Bolt heads under a quadcopter's floor plate would dig into the laminate and catch on the ground. Design a washer that prevents both.

The screw is an M3 cap head: head 5.5 mm in diameter and 3 mm high, driven from below through a 3.2 mm hole. Tightening to 0.5 N m pulls about 830 N. At least 9 mm of the shortest screw's 10 mm shank must remain above the washer's contact face, or the nut loses thread. The next screw is 9.1 mm away, axis to axis. The aircraft lands and slides on these points, on grass and on concrete. Twelve go on each aircraft, which makes 36,000 a year. Keep it light.

I turn this from aluminium 6061-T6 bar and anodise it black. It is round all over, so one setup on a lathe makes it.

The contact face is 8 mm across, which gives 42 mm² on the laminate, or 20 MPa at 830 N. The bare head would press on 16 mm² with 53 MPa. Washers on neighbouring screws keep 1.1 mm apart.

The head sits in a 5.8 mm bore, 3 mm deep, on a floor 0.8 mm thick. That leaves 9.2 mm of the shortest screw above the contact face. The washer is 3.8 mm high, level with the head, so the steel head shares the wear of landing, and the socket stays easy to reach. It weighs 0.26 g, or 3.2 g for all twelve.

The outside stays 8 mm across up to a height of 3 mm, then slopes at 45° to 6.4 mm across at the top. A washer only 3 mm high would leave 0.8 mm of upright head standing out, and a ridge in concrete would catch on that as it would with no washer. A side that narrowed by only 0.6 mm in 2.4 mm of height would lean 14° from upright, and be nearly as bad. Ridges up to 0.8 mm high meet the 45° slope; higher ones can still catch, and the 1.1 mm between washers leaves little room for a longer slope.

The model, in CadQuery:

```python
"""Cone washer, drawn upside down: under the floor plate its cone points down. Its wide face lies on z = 0, and the bolt's head sinks into the cone."""

import cadquery as cq

M3_CLEAR = 3.2
WASHER_D, WASHER_TIP_D, WASHER_H, WASHER_RIM, WASHER_FLOOR, WASHER_BORE = 8, 6.4, 3.8, 3, 0.8, 5.8  # level with the bolt's head; slopes at 45 degrees from rim to tip

washer = (
    cq.Workplane("XZ")
    .polyline([(0, 0), (WASHER_D / 2, 0), (WASHER_D / 2, WASHER_RIM), (WASHER_TIP_D / 2, WASHER_H), (0, WASHER_H)])
    .close()
    .revolve(360, (0, 0), (0, 1))
    .faces(">Z")
    .workplane(origin=(0, 0, WASHER_H))
    .cboreHole(M3_CLEAR, WASHER_BORE, WASHER_H - WASHER_FLOOR)
)

result = washer
```
